- Job: the lower jaw that clamps four quadcopter arms up against the craft's floor.
- All positions are from the centre of the craft, in mm.
- M2 screws at (±10, ±10), heads 3.8 across, and M3 screws at (±15.2, ±16.5), heads 5.7 across. All enter from below. The floor above already positions them.
- Each arm is about 9 wide and runs outwards over its two screws, at 51.3° to the long axis.
- Air vents 4.7 across at (±5, ±5) in the floor should stay open from below.
- The floor has a spare M3 hole, 3.2 across, at the centre. This piece needs one in line with it.
- In a crash, 100 N upwards at a motor 45.1 beyond the M3 screw levers the arm's inner end down onto this piece.
- It is the lowest plate, over wet grass and stones.
- 2,000 a year; every gram counts.

The piece is a flat jaw, so it is drilled and routed from 1.5 mm carbon fibre epoxy sheet. Carbon gives the most stiffness for its mass.

Its outline is an X of about 39 x 41 mm, with one lobe under each arm. A lobe ends 3.9 mm beyond the M3 screw, so the 5.7 mm head bears on carbon all round, and about 2.3 mm of material remains outside the hole.

The holes have fine clearance to ISO 273, 2.2 and 3.2 mm. The floor positions the screws, and a second close pattern would fight it. Lead-ins underneath help the screws to start.

Four kite-shaped windows reach from 3.4 to 9.1 mm from the centre. They are narrower than the vents, so they leave them only partly open to the air below.

The crash lever gives 100 × 45.1 / 8.3 = 543 N near an M2 screw, which the plate has to spread to the M3 screws. Whether 1.5 mm is enough for that is still to be tested.

The part in FreeCAD (millimetres):

```python
"""X plate."""

import math
import FreeCAD as App
import Part
from FreeCAD import Vector

X_PLATE_T = 1.5
M2_HOLE = 2.2
M3_HOLE = 3.2
LEAD_IN = 0.3
WHEELBASE = 135
MOTOR_BEARING = 50  # degrees from the frame's long axis
MOTOR_BEARINGS = [180 + MOTOR_BEARING, 180 - MOTOR_BEARING, MOTOR_BEARING, 360 - MOTOR_BEARING]
STACK_PITCH = 20  # 20 x 20 mm M2 flight controller pattern
STACK = STACK_PITCH / 2
MOTOR_X = WHEELBASE / 2 * math.cos(math.radians(MOTOR_BEARING))
MOTOR_Y = WHEELBASE / 2 * math.sin(math.radians(MOTOR_BEARING))
ARM_ANGLE = math.degrees(math.atan2(MOTOR_Y - STACK, MOTOR_X - STACK))
CLAMP_PITCH = 8.3  # stack screw to arm screw
QUARTERS = [(-1, -1), (-1, 1), (1, 1), (1, -1)]  # front left, front right, rear right, rear left


def on_arm(along, across=0, quarter=(1, 1)):
    """Where a point of an arm, measured from its stack screw, lies in the frame."""
    c, s = math.cos(math.radians(ARM_ANGLE)), math.sin(math.radians(ARM_ANGLE))
    return quarter[0] * (STACK + along * c - across * s), quarter[1] * (STACK + along * s + across * c)


def lobe(corners):
    """Corners measured along and across the rear right arm, in the frame's coordinates."""
    return [(*on_arm(along, across), r) for along, across, r in corners]


def flipped(corners):
    """The same corners on the other side of the x axis, in reverse order."""
    return [(x, -y, r) for x, y, r in reversed(corners) if y]


def turned_round(corners):
    """The same corners on the other side of the y axis, in reverse order."""
    return [(-x, y, r) for x, y, r in reversed(corners) if x]


def kite(front, shoulder, rear, half_width, r=0.8):
    """Half of a four-cornered window on the x axis."""
    return [(front, 0, r), (shoulder, half_width, r), (rear, 0, r)]


STACK_SCREWS = [on_arm(0, 0, q) for q in QUARTERS]
ARM_SCREWS = [on_arm(CLAMP_PITCH, 0, q) for q in QUARTERS]
X_LOBE = [(-0.3, 5.6, 3), (3, 4.3, 5), (12.2, 3.8, 3.6)]
X_QUARTER = [*lobe(X_LOBE + flipped(X_LOBE)), (11.6, 2.6, 5)]
X_OUTLINE = turned_round(X_QUARTER) + X_QUARTER
X_WINDOW = kite(2.6, 6, 10.2, 2)  # along the line from the centre to a motor


def profile(corners):
    """The face inside a ring of corners, each rounded to its own radius."""
    points = [Vector(x, y, 0) for x, y, _ in corners]
    arcs = []
    for i, (_, _, r) in enumerate(corners):
        corner = points[i]
        back = (points[i - 1] - corner).normalize()
        ahead = (points[(i + 1) % len(points)] - corner).normalize()
        half_angle = back.getAngle(ahead) / 2
        setback = r / math.tan(half_angle)
        middle = (back + ahead).normalize() * (r / math.sin(half_angle) - r)
        arcs.append((corner + back * setback, corner + middle, corner + ahead * setback))
    edges = []
    for i, (start, middle, end) in enumerate(arcs):
        edges.append(Part.Arc(start, middle, end).toShape())
        edges.append(Part.LineSegment(end, arcs[(i + 1) % len(arcs)][0]).toShape())
    return Part.Face(Part.Wire(edges))


def symmetric(half):
    """The face of an outline that is mirrored about the x axis."""
    return profile(half + flipped(half))


plate = symmetric(X_OUTLINE).extrude(Vector(0, 0, X_PLATE_T))
window = symmetric(X_WINDOW).extrude(Vector(0, 0, X_PLATE_T))
for bearing in MOTOR_BEARINGS:
    plate = plate.cut(window.rotated(Vector(0, 0, 0), Vector(0, 0, 1), bearing))
plate = plate.cut(Part.makeCylinder(M3_HOLE / 2, X_PLATE_T))
# Clearance holes: the craft's floor alone locates the screws
for screws, d in ((STACK_SCREWS, M2_HOLE), (ARM_SCREWS, M3_HOLE)):
    for x, y in screws:
        plate = plate.cut(Part.makeCylinder(d / 2, X_PLATE_T, Vector(x, y, 0)))
        plate = plate.cut(Part.makeCone(d / 2 + LEAD_IN, d / 2, LEAD_IN, Vector(x, y, 0)))

result = plate
Part.show(result)
```
